A 10 kg drone lands on two skids. This leg joins the front of the port skid to a tube across the hull. Build rate: 20 a year. Beach use, with salt and sun.

Frame: x to port, y aft, z up from the floor.

- Cross tube: bore 20, axis at y = -169, z = 119, mouth mitred from x = 47 (below) to 63 (above). An M4 x 50 cap screw on that axis pulls the leg in; its thread starts at x = 34.
- Hull skin there: 64 from the middle at the height of the tube's axis, belly at z = 102.
- Skid: 12 mm tube along y at x = 152, z = 11.5, ending at y = -215, pinned at y = -207.
- A 4 mm spar of aluminium 7075-T6 is potted inside. Its plane is parallel to x, leans 24° with its top aft, and lies 5.5 aft of the spigot axis. Its arm is 10 high from x = 35; its blade narrows from 11 at the knee to 4.5 near the ankle.
- Landing load: 350 N upward at the foot.

The foot load bends the leg most at the cross tube's mouth: 350 x 89 = 31 N m. On 19.8 mm of solid ASA that is 41 MPa, more than the print can bear, so the spar must share it. With the spar bonded, the worst plastic stress is estimated at 24 MPa, still to be proved by a load test.

The leg is printed solid and lying down, so the layers run along the strut. The spar's pocket has 0.2 all round for epoxy and opens at the spigot, inside the hull, where no spray reaches it. Thin layers close its roof without supports, which could not be removed.

The strut tapers from an oval of 26 x 20 to 15 x 10, as the moment falls toward the foot. Blends of 10 at the saddle and 6 at the ankle soften the corners. The saddle follows the hull with 0.2 for sealant.

The model, in CadQuery:

```python
"""Front port leg."""

import math
import cadquery as cq

BOND = 0.2
LEAN = 1.5
SPINE_HALF = 26
HULL = [  # y, half width, keel, widest line, back, spine above the back, fullness above and below
    (-308, 6, 220, 226, 232, 0, 2, 2), (-306, 21, 207, 224, 241, 0, 2.2, 2.2), (-300, 37, 193, 220, 250, 0, 2.5, 2.5),
    (-283, 53, 168, 211, 260, 0, 2.6, 2.8), (-255, 64, 141, 206, 267, 0, 2.6, 2.9), (-220, 70, 119, 206, 275, 0, 2.6, 3.6),
    (-170, 72, 102, 206, 283, 0, 2.5, 5.5), (-124, 73, 96, 206, 287, 2, 2.5, 6), (-30, 73, 96, 206, 286, 9, 2.5, 6),
    (80, 73, 96, 206, 276, 20, 2.6, 6), (153, 73, 96, 206, 267, 28, 2.8, 6), (185, 70, 98, 206, 264, 30, 3, 5),
    (215, 63, 102, 206, 262, 31, 3.4, 2.8), (242, 57, 106, 206, 261, 31, 3.8, 2.2), (262, 52, 109, 206, 260, 31, 3.8, 2.1)]
LEG_X, LEG_Y, LEG_Z, SPIGOT_ROOT, LEG_SCREW_X = 65, 169, 119, 72, 77
SPIGOT_D = 19.8
SPIGOT_END = 34
FOOT_X, FOOT_Y, FOOT_R, FOOT_L, SADDLE_R = 152, 215, 11.5, 40, 17
SADDLE_BLEND, ANKLE_BLEND, FOOT_SCREW_Y, FOOT_SCREW_SEAT = 10, 6, 207, 11
LEG_SECTIONS = [(0, 26, 20), (0.2, 25, 16), (0.55, 20, 13), (1, 15, 10)]  # share of the length, chord, thickness
LEG_SPAR_T, LEG_SPAR_OFFSET, LEG_SPAR_LEAN = 4, 5.5, 24  # a leg's spar passes beside the screw, and leans with the strut
LEG_SPAR_END, LEG_SPAR_BELOW, LEG_SPAR_ABOVE, LEG_SPAR_LIP = 35, 4, 6, 3  # its arm in the spigot and the lip beside it, about the screw's axis
LEG_SPAR_INNER, LEG_SPAR_OUTER, LEG_SPAR_SHARE = (-5.5, -1.5), (5.5, 3), 0.91  # its blade's edges from the strut's axis, at the top and at the tip; share of the length
LEG_SPAR_THROAT, LEG_SPAR_KNEE, LEG_SPAR_CORNER = 12, 6, 1.5  # radii
SKID_D, SKID_BORE, SKID_L = 12, 10, 430
X, Y, Z = cq.Vector(1, 0, 0), cq.Vector(0, 1, 0), cq.Vector(0, 0, 1)


def facing(point, way):
    """A plane that faces a level way."""
    return cq.Plane(point, Z, way)


def polar(r, angle):
    return r * math.cos(math.radians(angle)), r * math.sin(math.radians(angle))


def rounded(plane, corners):
    """A closed outline through corners (x, y, radius)."""
    points, outline = [cq.Vector(x, y) for x, y, _ in corners], cq.Workplane(plane)
    for k, (p, (_, _, r)) in enumerate(zip(points, corners)):
        back, on = (points[k - 1] - p).normalized(), (points[(k + 1) % len(points)] - p).normalized()
        half = back.getAngle(on) / 2
        a, b = p + back * (r / math.tan(half)), p + on * (r / math.tan(half))
        middle = p + (back + on).normalized() * (r / math.sin(half) - r)
        outline = outline.lineTo(a.x, a.y) if k else outline.moveTo(a.x, a.y)
        outline = outline.threePointArc((middle.x, middle.y), (b.x, b.y))
    return outline.close()


def running(steps):
    """The running sums of the steps, from 0."""
    sums = [0]
    for step in steps:
        sums.append(sums[-1] + step)
    return sums


def passed(run, s):
    """How many of the running sums lie at or before s."""
    return sum(r <= s for r in run)


def evened(rows, count):
    """Rows at even steps, on curves through the given ones that never overshoot them."""
    steps = [math.hypot(b[0] - a[0], max(abs(v - u) for u, v in zip(a[1:5], b[1:5]))) for a, b in zip(rows, rows[1:])]
    rates = [[(v - u) / h for u, v in zip(a, b)] for a, b, h in zip(rows, rows[1:], steps)]
    slopes = [rates[0], *([2 * p * q / (p + q) if p * q > 0 else 0 for p, q in zip(a, b)] for a, b in zip(rates, rates[1:])), rates[-1]]
    run, out = running(steps), []
    for i in range(count):
        s = i * run[-1] / (count - 1)
        k = min(passed(run, s), len(steps)) - 1
        t, h = (s - run[k]) / steps[k], steps[k]
        out.append([(1 + 2 * t) * (1 - t) ** 2 * a + t * (1 - t) ** 2 * h * p + t * t * (3 - 2 * t) * b + t * t * (t - 1) * h * q
                    for a, b, p, q in zip(rows[k], rows[k + 1], slopes[k], slopes[k + 1])])
    return out


def station(y, half, keel, widest, back, spine, n_up, n_down):
    """Points round one cross-section, from the keel; both halves lean in by the mould's draft."""
    quarters = []
    for high, n, count in ((keel - widest, n_down, 10), (back - widest, n_up, 15)):
        fine = []
        for k in range(201):
            c, s = polar(1, k * 0.45)
            r = (abs(c) ** n + s ** n) ** (-1 / n)
            x = (half - math.tan(math.radians(LEAN)) * abs(high) * r * s) * r * c
            fine.append(cq.Vector(x, y, widest + high * r * s + (high > 0) * spine * s / (1 + (x / SPINE_HALF) ** 6)))
        run = running((b - a).Length for a, b in zip(fine, fine[1:]))
        spots = [(passed(run, run[-1] * k / count) - 1, run[-1] * k / count) for k in range(count)]
        quarters.append([fine[i] + (fine[i + 1] - fine[i]) * ((s - run[i]) / (run[i + 1] - run[i])) for i, s in spots] + [fine[-1]])
    port = quarters[0][::-1] + quarters[1][1:]
    return port + [cq.Vector(-p.x, p.y, p.z) for p in port[-2:0:-1]]


def hoop(points):
    return cq.Wire.assembleEdges([cq.Edge.makeSpline(points, periodic=True, parameters=list(range(len(points) + 1)))])


def inward(net, depth):
    """A net of rings, moved square to its own surface."""
    return [[p - (net[min(i + 1, len(net) - 1)][k] - net[max(i - 1, 0)][k]).cross(ring[(k + 1) % len(ring)] - ring[k - 1]).normalized() * depth
             for k, p in enumerate(ring)] for i, ring in enumerate(net)]


def fuselage(inset=0):
    """The hull's body, so far inside its outer surface."""
    stations = [station(*row) for row in evened(HULL, 32)]
    net = inward(stations, inset)
    nose, tail = [p + Y * inset for p in stations[0]], [cq.Vector(p.x, HULL[-1][0] + inset, p.z) for p in net[-1]]
    return cq.Solid.makeLoft([hoop(ring) for ring in (nose, *net[1:-1], tail)])


def strut_ends(side, end):
    return cq.Vector(side * (LEG_X + 2), end * (LEG_Y - 2), LEG_Z - 2), cq.Vector(side * FOOT_X, end * (FOOT_Y - 4), FOOT_R + 2)


def leg_spar_plane(side, end):
    """The middle of a leg's spar: x outward along the spigot, y upward."""
    cos, sin = polar(1, LEG_SPAR_LEAN)
    up, midships = cq.Vector(0, -end * sin, cos), cq.Vector(0, -end * cos, -sin)
    return cq.Plane(cq.Vector(0, end * LEG_Y, LEG_Z) + midships * LEG_SPAR_OFFSET, X * side, (X * side).cross(up))


def leg_spar_line():
    """The strut's top and ankle, as they lie on its spar."""
    return [cq.Vector(p.x, p.y) for p in map(leg_spar_plane(1, 1).toLocalCoords, strut_ends(1, 1))]


def leg_spar_outline(plane, inner=LEG_SPAR_END, above=LEG_SPAR_ABOVE):
    """An arm along the spigot and a tapered blade down the strut. Drawn further in and up, it is the way by which the spar goes in."""
    top, ankle = leg_spar_line()
    tip, outward = top + (ankle - top) * LEG_SPAR_SHARE, Z.cross(ankle - top).normalized()

    def blade_edge(edge, height, radius):
        a, b = top + outward * edge[0], tip + outward * edge[1]
        return [(a.x + (b.x - a.x) * (height - a.y) / (b.y - a.y), height, radius), (b.x, b.y, LEG_SPAR_CORNER)]

    return rounded(plane, [(inner, -LEG_SPAR_BELOW, LEG_SPAR_CORNER), *blade_edge(LEG_SPAR_INNER, -LEG_SPAR_BELOW, LEG_SPAR_THROAT),
                           *blade_edge(LEG_SPAR_OUTER, above, LEG_SPAR_KNEE)[::-1], (inner, above, LEG_SPAR_CORNER)])


def blend(body, centre, reach, radius):
    """Fillets the curve in which the strut meets a body of such reach about a centre."""
    return body.edges("%BSPLINE").filter(
        lambda e: all((p - centre).Length < reach for p in (e.startPoint(), e.endPoint()))).fillet(radius)


side = 1
end = -1

top, ankle = strut_ends(side, end)
axis = facing((0, end * LEG_Y, LEG_Z), X * side)
foot = cq.Plane((side * FOOT_X, end * FOOT_Y, FOOT_R), Y * end, Z)
foot_screw = facing((side * (FOOT_X + FOOT_SCREW_SEAT), end * FOOT_SCREW_Y, FOOT_R), X * side)
spar = leg_spar_plane(side, end)

# strut and saddle, trimmed to the hull
saddle_centre = cq.Vector(side * LEG_X, end * LEG_Y, LEG_Z - 3)
saddle = cq.Workplane(cq.Plane(saddle_centre, X * -side, Z)).sphere(SADDLE_R)
strut = cq.Solid.makeLoft([
    cq.Workplane(cq.Plane(top + (ankle - top) * share, (ankle - top).cross(Y), ankle - top)).ellipse(thickness / 2, chord / 2).val()
    for share, chord, thickness in LEG_SECTIONS])
part = cq.Workplane(obj=strut).union(saddle)
part = blend(part, saddle_centre, SADDLE_R + 0.1, SADDLE_BLEND).cut(cq.Workplane(obj=fuselage(-BOND)))

# spigot
spigot = (
    cq.Workplane(axis).workplane(offset=SPIGOT_END)
    .circle(SPIGOT_D / 2).extrude(SPIGOT_ROOT - SPIGOT_END)
    .faces("<X").edges().chamfer(0.8)
)
part = part.union(spigot)

# foot
foot_back = 4.5 - FOOT_L / 2
foot_body = (
    cq.Workplane(foot)
    .moveTo(FOOT_L / 2, 0)
    .ellipseArc(FOOT_L / 2, FOOT_R, 0, math.degrees(math.acos(foot_back / (FOOT_L / 2))))
    .lineTo(foot_back, 0)
    .close()
    .revolve(360, (0, 0, 0), (-1, 0, 0))
)
part = blend(part.union(foot_body), foot.origin, FOOT_L / 2, ANKLE_BLEND)

# screws and skid
part = (
    part
    .union(cq.Workplane(foot_screw).circle(5 / 2).extrude(-3))
    .cut(cq.Workplane(foot_screw).circle(1.7 / 2).extrude(-FOOT_SCREW_SEAT))
    .cut(cq.Workplane(facing(foot.origin - Y * (end * 30), Y * -end)).circle((SKID_D + 0.3) / 2).extrude(-(30 + SKID_L / 2 - FOOT_Y)))
    .cut(cq.Workplane(facing(foot.origin, Y * -end)).circle(SKID_BORE / 2).extrude(-12))
    .cut(cq.Workplane(axis).workplane(offset=90).circle(8 / 2).extrude(LEG_SCREW_X - 90))
    .cut(cq.Workplane(axis).workplane(offset=90).circle(4.5 / 2).extrude(SPIGOT_END - 90))
)

# pocket for the spar
part = part.cut(leg_spar_outline(spar, SPIGOT_END - 4, SADDLE_R).offset2D(BOND).extrude(LEG_SPAR_T / 2 + BOND, both=True))

# blunts the lip that the pocket leaves on the spigot
part = part.cut(
    cq.Workplane(spar)
    .moveTo(0, LEG_SPAR_LIP)
    .rect(LEG_X + 3, LEG_SPAR_ABOVE + 0.5 - LEG_SPAR_LIP, centered=False)
    .extrude(side * end * (SPIGOT_D / 2 - LEG_SPAR_OFFSET))
)

result = part
```
